- Keeps a run of cables together and off the fans inside a rack server.
- Cables: two of 5.5 mm and one of 2.5 mm, running along x. They are laid in from the front by hand and may be lifted out again for service.
- Datum: z = 0 on top of the chassis floor; x = 0 and y = 0 midway between two 2.6 mm holes in the floor, which are 9 mm apart along x and countersunk from below.
- The cables may lie up to 7 mm in front of the holes or behind them, between z 3 and 27.
- Cover underside: z 41.2.
- Only the cables' own weight and stiffness act on it. Warm, dry air; no edge may cut insulation.
- Two in each server, so 100,000 a year.

A strip of 1 mm galvanised steel, 18 wide, is bent twice into a C that is open to the front. It comes off the coil finished but for its edges, which are tumbled because cables rub on them.

The foot is 13 long and takes two rivets through the floor's holes; the countersinks keep them flush below. The holes lie 5 from the foot's free end and 6.5 from the start of the bend, so the sheet stays flat under the rivets.

The upright stands 8 behind the holes. Under the top lip 27.5 of height is free, enough for the cables to lie above one another. The lip reaches 15.5 forward of the upright, so a cable cannot spring straight up, yet a hand can lead it out to the front. The lip's two corners are rounded to 3 mm. The top ends 29.5 above the floor, well under the cover.

CAD program (CadQuery, mm):

```python
"""Cable clip. The front is toward -y. The origin lies 8 mm behind the brief's datum and 1 mm below it, at the underside of the floor."""

import cadquery as cq

T = 1.0
THICK = 1.5
SIDES = (-1, 1)
RIVET_D = 2.5

CLIP_RIVETS = [(s * 4.5, -8) for s in SIDES]

# Sheet with an inside radius of one thickness at each bend
clip = (
    cq.Workplane("YZ", origin=(-9, 0, 0))
    .moveTo(-13, T)
    .lineTo(-1.5 * T, T)
    .tangentArcPoint((T / 2, 3 * T), relative=False)
    .lineTo(T / 2, 30 - 1.5 * T)
    .tangentArcPoint((-1.5 * T, 30 + T / 2), relative=False)
    .lineTo(-16, 30 + T / 2)
    .lineTo(-16, 30 - T / 2)
    .lineTo(-1.5 * T, 30 - T / 2)
    .tangentArcPoint((-T / 2, 30 - 1.5 * T), relative=False)
    .lineTo(-T / 2, 3 * T)
    .tangentArcPoint((-1.5 * T, 2 * T), relative=False)
    .lineTo(-13, 2 * T)
    .close()
    .extrude(18)
)
clip = clip.edges("|Z").edges("<Y").fillet(3)

rivet_holes = (
    cq.Workplane("XY")
    .pushPoints(CLIP_RIVETS)
    .circle(RIVET_D / 2 + 0.05)
    .extrude(T + THICK + 0.1)
)

result = clip.cut(rivet_holes)
```
